The lever takes the pull of a tilting handle and tightens a band round a filter can. Datum: the middle of the handle's M8 swivel bolt. x runs toward the head, y along the bolt toward the can.

- Along the bolt there is 16.0 mm of room. A tie pin in the handle crosses 13 mm behind the bolt.
- Pin A, the fulcrum, is at x 72.5, y 6.0. Pin B is at x 44.6, y 3.8. Both are 5.8 mm thick, square to x and y, with 0.2 mm of play.
- On A, the lever has 16.5 mm between outer spacers and holds a 12.1 mm sleeve inside. On B, it holds a link and spacers, 11.9 mm together.
- The lever turns 175° about A. The shoe's convex back, 54.1 mm in radius, comes within 9.9 mm of A.

The hand pulls 250 N, 98 mm behind the bolt. Tilted, this twists the lever with 24.5 N m. B carries 2.7 kN. Make 50,000 a year.

Two parallel sides at the pins and a bore at right angles to them can come from one strip folded double. I use 16 × 2 mm 16MnCr5. The fold is an 8.2 mm eye for the bolt, and the ends are cheeks 12.2 mm apart inside and 16.2 mm outside. This avoids a forging and its machining.

Between eye and cheeks the legs close to a 5 mm neck with a 0.2 mm gap. Left loose, they would see about 620 MPa of shear under the 24.5 N m twist. A flush TIG seam along each edge joins them and brings it to roughly 310 MPa. The steel is welded soft, then carburised, hardened and plated.

The cheeks spread through bends of 10 and 6 mm inside radius and turn 4.5° to follow the line of the pins. Their nose is bevelled on the side away from the can; a square corner would strike the shoe's back before the full 175°.

CAD program (CadQuery, mm):

```python
"""Lever. The origin is on the bolt's axis, midway along the eye; x runs away from the head and y away from the can, both opposite to the brief's."""

from math import cos, radians, sin
import cadquery as cq

pivot_hole = 6
lever_w = 16
lever_t = 2
lever_span = 16.2
bolt_hole, crank, crank_r, neck_r = 8.2, 40, 10, 6
neck_l, neck_gap = 5, 0.2  # the seams are left out
kink, pivot_drop, cheek_l, ab, bevel_l, bevel_h = 4.5, 2.5, 50.5, 28, 11, 5
nose_l, nose_r = 5.5, 5


def keyhole(eye_r, neck_r, t, gap, ramp):
    """A strip folded round an eye, its legs together: the straight of each ramp, and how far from the eye the legs meet."""
    both, a = eye_r + neck_r + t, radians(ramp)
    straight = (both * cos(a) - neck_r - t - gap / 2) / sin(a)
    return straight, both * sin(a) + straight * cos(a)


def polar(length, angle):
    return cq.Vector(length * cos(radians(angle)), length * sin(radians(angle)), 0)


ramp_flat, neck_x = keyhole(bolt_hole / 2, neck_r, lever_t, neck_gap, crank)
crank_radii = crank_r + neck_r + lever_t
crank_flat = ((lever_span - neck_gap) / 2 - lever_t - crank_radii * (1 - cos(radians(crank)))) / sin(radians(crank))
crank_x = neck_x + neck_l + crank_radii * sin(radians(crank)) + crank_flat * cos(radians(crank))
leg = [(-crank, crank_r), crank_flat, (crank, neck_r), neck_l, (crank, neck_r), ramp_flat]
lever_path = [*leg, (-180 - 2 * crank, bolt_hole / 2), *leg[::-1]]
cheek_frame = cq.Location((-crank_x, 0, 0), (0, 0, 1), kink)


def on_cheek(x, y):
    """A point of the kinked cheek, x measured from its nose."""
    return (cheek_frame * cq.Location((x - cheek_l, y, 0))).toTuple()[0][:2]


A, B = (on_cheek(x, -pivot_drop) for x in (nose_l, nose_l + ab))
nose = [on_cheek(x, y) for x, y in ((bevel_l, lever_w / 2), (0, lever_w / 2 - bevel_h), (0, -lever_w / 2))]


def strip(path, t, start, heading):
    """The edge view of a bent strip; start lies in the middle of its thickness."""
    back = [(-step[0], step[1]) if isinstance(step, tuple) else step for step in path[::-1]]
    at = cq.Vector(*start, 0) + polar(t / 2, heading + 90)
    section = cq.Workplane("XZ").moveTo(at.x, at.y)
    # out along the left side, back along the right
    for side in (path, back):
        for step in side:
            if isinstance(step, tuple):
                angle, r = step
                radius, turn = (r, 90) if angle > 0 else (r + t, -90)
                centre = at + polar(radius, heading + turn)
                middle = centre + polar(radius, heading - turn + angle / 2)
                at = centre + polar(radius, heading - turn + angle)
                section = section.threePointArc((middle.x, middle.y), (at.x, at.y))
                heading += angle
            else:
                at = at + polar(step, heading)
                section = section.lineTo(at.x, at.y)
        at = at + polar(t, heading - 90)
        section = section.lineTo(at.x, at.y)
        heading += 180
    return section.close()


z = (lever_span - lever_t) / 2
cheek = (
    cq.Workplane("XY", origin=(0, 0, z))
    .polyline([(-crank_x, -lever_w / 2), (-crank_x, lever_w / 2), *nose])
    .close()
    .extrude(lever_t / 2, both=True)
    .edges("|Z")
    .sort(lambda e: e.Center().x)[:3]
    .fillet(nose_r)
    .faces(">Z")
    .workplane(origin=(0, 0, 0))
    .pushPoints([A, B])
    .hole(pivot_hole)
)
lever = (
    strip(lever_path, lever_t, (-crank_x, z), 0)
    .extrude(lever_w / 2, both=True)
    .union(cheek)
    .union(cheek.mirror("XY"))
)

result = lever
```
